A joint in a small robot arm has a servo on one side of a fork and a ball bearing on the other. This part is the pivot on the bearing's side. It turns with the tongue that swings inside the fork.

Distances from the fork's middle plane, along the pivot:

- tongue: a round recess, 15.2 mm across, with its floor at 8, and an M4 thread on the axis beneath it;
- bearing: 15 mm bore, from 17 to 22; its inner ring is 17.9 mm across, and the fork's outer face is at 22;
- an M4 × 20 cap screw, head 7 mm across, clamps the part to the tongue.

Load: 20 N across the pivot. No end thrust may reach the servo through the bearing. Meltwater gets in, and nobody will grease it. 10 a year.

The journal has to fit a bearing's bore, which a print can't do reliably, so I turn the bush from acetal rod. Acetal doesn't rust, needs no grease and carries 20 N easily.

The journal is 14.9 mm across, and no larger, and runs from the recess's floor at 8 out to 22.4. There a 17.5 mm shoulder begins, 0.4 mm clear of the bearing. Nothing clamps the inner ring, so the bush floats and spares the servo any thrust. A closer journal of 14.99 mm wouldn't do so reliably: it has 0.01 mm of play, while soaked acetal grows by up to 0.4%, 0.06 mm here, and 15 °C of warmth adds 0.02 mm, so it could grip the ring with 0.07 mm of interference and pass thrust on. At 14.9 mm, the 0.1 mm of play outlasts the 0.08 mm of growth. If the parts do drift together, the shoulder touches the inner ring only.

A 25 mm head covers the bearing against snow. A 10 mm recess in it takes the screw's head, whose seat at 23 leaves 5 mm of the screw in the tongue's thread. Journal, shoulder and 4.5 mm hole are turned in one clamping, so they run true.

CAD program (CadQuery, mm):

```python
"""Pivot bush."""

import cadquery as cq

CLEAR = {2.2: 2.5, 2.9: 3.2, 3: 3.4, 4: 4.5, 5: 5.5, 6: 6.6, 8: 9}  # clearance hole for each screw
ARM_BEARING = (15, 24, 5, 17.9)  # 6802
RING_SHOULDER = 17.5
FORK_HALF_W = 22
TONGUE_W = 9
BUSH_D = 25
BUSH_SINK = 1


def turned(*profile):
    """A body of revolution about z from (diameter, z) corners."""
    points = [(d / 2, z) for d, z in profile]
    return cq.Workplane("XZ").polyline(points).close().revolve(360, (0, 0), (0, 1))


BUSH_JOURNAL_D = ARM_BEARING[0] - 0.1  # at most; soaked and warm, acetal grows by 0.08 mm here
BUSH_Y = TONGUE_W - BUSH_SINK
BUSH_SHOULDER_Y, BUSH_HEAD_Y, BUSH_SCREW_Y, BUSH_FACE, BUSH_RECESS = FORK_HALF_W + 0.4, FORK_HALF_W + 0.8, FORK_HALF_W + 1, FORK_HALF_W + 4, 10


def make_pivot_bush():
    """Along z, measured from the middle of the fork; it floats in its bearing, so that the cheeks put no thrust on the servo."""
    journal, face = BUSH_JOURNAL_D, BUSH_FACE
    return turned(
        (CLEAR[4], BUSH_Y), (journal - 1, BUSH_Y), (journal, BUSH_Y + 0.5), (journal, BUSH_SHOULDER_Y),
        (RING_SHOULDER, BUSH_SHOULDER_Y), (RING_SHOULDER, BUSH_HEAD_Y),
        (BUSH_D, BUSH_HEAD_Y), (BUSH_D, face - 1), (BUSH_D - 2, face),
        (BUSH_RECESS, face), (BUSH_RECESS, BUSH_SCREW_Y), (CLEAR[4], BUSH_SCREW_Y),
    )


result = make_pivot_bush()
```
